- Lines one mouth of a zinc port housing, steadies the cable plug and earths its metal shield on all four sides.
- Datum: mouth face x 0, inward positive; y and z from the mouth's axis.
- The seat is 12 long. It narrows from 15.54 x 9.24 at the mouth to 15.44 x 9.14, and ends at a step 0.12 high. Corner radius about 0.87.
- A key rib, 1.2 wide and 0.8 high, runs along the middle of the floor.
- Plug: 15 x 8.7, pushed in and pulled out along x.
- Its two latch hooks drop through roof windows of 2 x 2.6, at x 2.2, y ±4.5.
- Another roof window, 1.6 long and 2.6 wide at x 5.45, is free for holding the liner.
- Indoor server air. Four to a card: 200,000 a year.

The step leaves 0.12 mm, so that is the strip's thickness. Stainless 301 is springy at this gauge and needs no plating. A progressive die cuts it and a multi-slide folds it into a box 15.2 x 8.9 mm inside. The seam falls on the floor, 1.6 mm wide, and clears the key rib.

Twelve leaves press on the plug: four on the roof, four on the floor, two on each side. They are rooted toward the mouth, so an entering plug rides down them and can't catch their ends. Each leans in by 0.35 mm. The plug's whole play is 0.2 mm, so every leaf touches wherever the plug lies.

A leaf is 4.5 mm long and 1.6 mm wide. Pushed back flat, it sees 3 x 190,000 x 0.12 x 0.35 / (2 x 4.5²) = 590 MPa, which calls for hard-rolled strip. With the plug centred it presses with about 0.36 N.

A barb snaps into the spare roof window, and the step stops the liner from going deeper. The hook windows are 0.4 mm larger than the housing's.

The model, in CadQuery:

```python
"""Port liner.

The mouth face is at x = LIP_X, so x here is the brief's x less 5.5; y and z are the brief's.
"""

import cadquery as cq

LIP_X = -5.5
GUIDE_W = 15.2
GUIDE_H = 8.9
GUIDE_R = 0.75
HOOK_X, HOOK_PITCH, HOOK_WINDOW = -3.3, 9, (2, 2.6)
LINER_T, LINER_X, SEAM_W, SLIT_W = 0.12, 6.5, 1.6, 0.4
LEAF_X, LEAF_L, LEAF_W, LEAF_RISE, LEAF_Y = 1.5, 4.5, 1.6, 0.35, 4
BARB_X = 0.6
BARB_L = 1.3
BARB_W = 1.8
BARB_RISE = 0.45
LINER_WINDOW = (HOOK_WINDOW[0] + 0.4, HOOK_WINDOW[1] + 0.4)


def leaf(length, width, rise):
    """A tongue of the liner, from its root."""
    return (
        cq.Workplane("XZ")
        .polyline([(0, 0), (length, rise), (length, rise + LINER_T), (0, LINER_T)])
        .close()
        .extrude(width / 2, both=True)
    )


def tube(width, height, radius):
    """A rounded bar along the whole liner."""
    return (
        cq.Workplane("YZ", origin=(LIP_X, 0, 0))
        .rect(width, height)
        .extrude(LINER_X - LIP_X)
        .edges("|X")
        .fillet(radius)
    )


walls = [(turn, (LEAF_X, y, across / 2)) for turn, across, ys in  # a pair of leaves at each
         ((0, GUIDE_H, (-LEAF_Y, LEAF_Y)), (180, GUIDE_H, (-LEAF_Y, LEAF_Y)), (90, GUIDE_W, (0,)), (270, GUIDE_W, (0,))) for y in ys]
finger, barb = leaf(LEAF_L, LEAF_W, -LEAF_RISE), leaf(-BARB_L, BARB_W, BARB_RISE)

liner = tube(GUIDE_W + 2 * LINER_T, GUIDE_H + 2 * LINER_T, GUIDE_R + LINER_T).cut(
    tube(GUIDE_W, GUIDE_H, GUIDE_R)
)
liner = liner.cut(
    cq.Workplane("YZ", origin=(LIP_X, 0, 0))
    .center(0, -GUIDE_H / 2)
    .rect(SEAM_W, 1)
    .extrude(LINER_X - LIP_X)
)

window = cq.Workplane("XY").box(LINER_X, 2 * LEAF_W + 3 * SLIT_W, 1, centered=(False, True, True))
for turn, root in walls:
    liner = liner.cut(window.translate(root).rotate((0, 0, 0), (1, 0, 0), turn))
    for side in (-1, 1):
        tongue = finger.translate((0, side * (LEAF_W + SLIT_W) / 2, 0))
        liner = liner.union(tongue.translate(root).rotate((0, 0, 0), (1, 0, 0), turn))

liner = liner.cut(
    cq.Workplane("XY", origin=(HOOK_X, 0, GUIDE_H / 2))
    .pushPoints([(0, -HOOK_PITCH / 2), (0, HOOK_PITCH / 2)])
    .box(*LINER_WINDOW, 1)
)
liner = liner.cut(
    cq.Workplane("XY", origin=(BARB_X - (BARB_L + SLIT_W) / 2, 0, GUIDE_H / 2))
    .box(BARB_L + SLIT_W, BARB_W + 2 * SLIT_W, 1)
)
liner = liner.union(barb.translate((BARB_X, 0, GUIDE_H / 2)))

result = liner
```
